- Left wall of a magazine for 20 microplates, each 127.76 x 85.48 x 14.35, corner radius 3.18. A mirrored wall stands opposite.
- Datum: magazine's centre (0, 0), left is negative x; z = 0 at its foot; mm.
- On the instrument the lowest plate lies at z = 12 and is lifted 7 more. Plates also enter from below.
- Seat: corner blocks with faces at x = -68, y = ±46.8. Up to z = 21 they fill everything beyond x = -56; latches need the same room.
- M3 screws: front strap at (x, z) = (-50, 21), (-56, 55); back sheet at (-54, 90), (-54, 240); outer hook cover at y = 0, z = 50 and 112.
- Handle stud, 4 mm, at z = 292; 6.5 access hole at z = 188.
- Loads: 18 N at the stud, up to 19 N from a spring at z = 172.
- The tumbler takes 300 mm.
- 400 a year.

Twenty plates, lifted, reach 12 + 7 + 287 = 306 mm, so the wall is 308 mm high.

It is a channel of 3 mm 5052 sheet, laser-cut and bent, because this alloy bends without cracking. The outside faces at x = -67.7 and y = ±46.5 leave 0.3 mm to the corner blocks; inside, a plate has about 0.8 mm a side. The inner bend radius of 3 mm suits the plate's corners. Sheet of 3 mm gives M3 screws six turns, so no nuts stand in the shaft.

Up to z = 22 everything beyond x = -55 is cut away for blocks and latches. Two feet, 9 mm wide, remain. The lower inside edges are bevelled at 60 degrees, 2.6 mm high, to lead plates in.

At 308 mm the part is too long for the tumbler, so a brush breaks its edges to 0.3 mm before powder coating.

CAD program (OpenSCAD, mm):

```openscad
// Magazine left.

$fn = 96;

EDGE_BREAK = 0.3;  // on cut edges that a hand meets, where the piece is too long for the tumbler
SHAFT = [67.7, 46.5];
SHAFT_T = 3;
MAGAZINE_H = 308;
FLANGE_X = 46;
FOOT_X = 55;
FOOT_H = 22;
MOUTH_H = 2.6;
MOUTH_ANGLE = 60;
STRAP_SCREWS = [[50, 21], [56, 55]];
BACK_SCREWS = [[54, 90], [54, 240]];
KNOB_Z = 188;
BAIL_Z = 292;
COVER_SCREWS = [[0, 50], [0, 112]];

SIDES = [-1, 1];
eps = 0.01;
x = SHAFT[0];
y = SHAFT[1];
bend_x = x - 2 * SHAFT_T;  // axes of the bends, with an inner radius of one thickness
bend_y = y - 2 * SHAFT_T;

// A convex sheet in the XZ plane, with broken edges on both skins.
module sheet() {
    rotate([90, 0, 0]) hull() {
        linear_extrude(SHAFT_T, center = true) offset(delta = -EDGE_BREAK) children();
        linear_extrude(SHAFT_T - 2 * EDGE_BREAK, center = true) children();
    }
}

// The upright section of the sheet, at its distance from the axis of a bend.
module section() {
    a = SHAFT_T;
    b = 2 * SHAFT_T;
    e = EDGE_BREAK;
    polygon([
        [a + e, FOOT_H], [b - e, FOOT_H], [b, FOOT_H + e], [b, MAGAZINE_H - e],
        [b - e, MAGAZINE_H], [a + e, MAGAZINE_H], [a, MAGAZINE_H - e], [a, FOOT_H + e]
    ]);
}

module flange() {
    intersection() {
        sheet() polygon([
            [FLANGE_X, FOOT_H], [x, FOOT_H], [x, MAGAZINE_H],
            [FLANGE_X + 10, MAGAZINE_H], [FLANGE_X, MAGAZINE_H - 34]
        ]);
        translate([0, -SHAFT_T, 0]) cube([bend_x + eps, 2 * SHAFT_T, MAGAZINE_H + 1]);
    }
    // the foot leaves room for latch, hook and the blocks' nest
    sheet() translate([FLANGE_X, 0]) square([FOOT_X - FLANGE_X, FOOT_H + 10]);
}

module channel() {
    for (s = SIDES) {
        translate([0, s * (y - SHAFT_T / 2), 0]) flange();
        translate([bend_x, s * bend_y, 0])
            rotate([0, 0, s > 0 ? 0 : -90])
                rotate_extrude(angle = 90) section();
    }
    translate([bend_x, 0, 0]) rotate([90, 0, 0])
        linear_extrude(2 * (bend_y + eps), center = true) section();
}

// The section of a lead-in that widens downwards from a skin at u, and overlaps the skin by lap.
module lead(u, z, lap = eps) {
    slope = tan(MOUTH_ANGLE);
    run = MOUTH_H / slope;
    polygon([
        [u - lap, z - eps], [u + run, z - eps], [u + run, z],
        [u - lap, z + MOUTH_H + lap * slope]
    ]);
}

// Holes through the flange on side s, at points (x, z).
module flange_holes(points, s, d) {
    for (p = points)
        translate([p[0], s * (y - SHAFT_T / 2), p[1]]) rotate([90, 0, 0])
            cylinder(d = d, h = SHAFT_T + 2 * eps, center = true);
}

// Holes through the channel's web, at points (y, z).
module web_holes(points, d) {
    for (p = points)
        translate([x - SHAFT_T / 2, p[0], p[1]]) rotate([0, 90, 0])
            cylinder(d = d, h = SHAFT_T + 2 * eps, center = true);
}

module wall() {  // takes the SBS footprint with 0.8 a side
    difference() {
        channel();

        // a lead-in for plates from below, which runs 0.5 into the bends
        rotate([90, 0, 0]) {
            linear_extrude(2 * (bend_y + 2 * eps), center = true)
                lead(x - SHAFT_T, FOOT_H);
            linear_extrude(2 * (bend_y + 0.5), center = true)
                lead(x - SHAFT_T, FOOT_H, 0);
        }
        for (s = SIDES)
            translate([FLANGE_X - eps, 0, 0]) rotate([90, 0, 90])
                linear_extrude(FOOT_X - FLANGE_X + 2 * eps)
                    scale([s, 1]) lead(y - SHAFT_T, 0);

        flange_holes(STRAP_SCREWS, -1, 3);
        flange_holes(BACK_SCREWS, 1, 3);
        web_holes(COVER_SCREWS, 3);
        web_holes([[0, BAIL_Z]], 4);
        web_holes([[0, KNOB_Z]], 6.5);
    }
}

mirror([1, 0, 0]) wall();
```
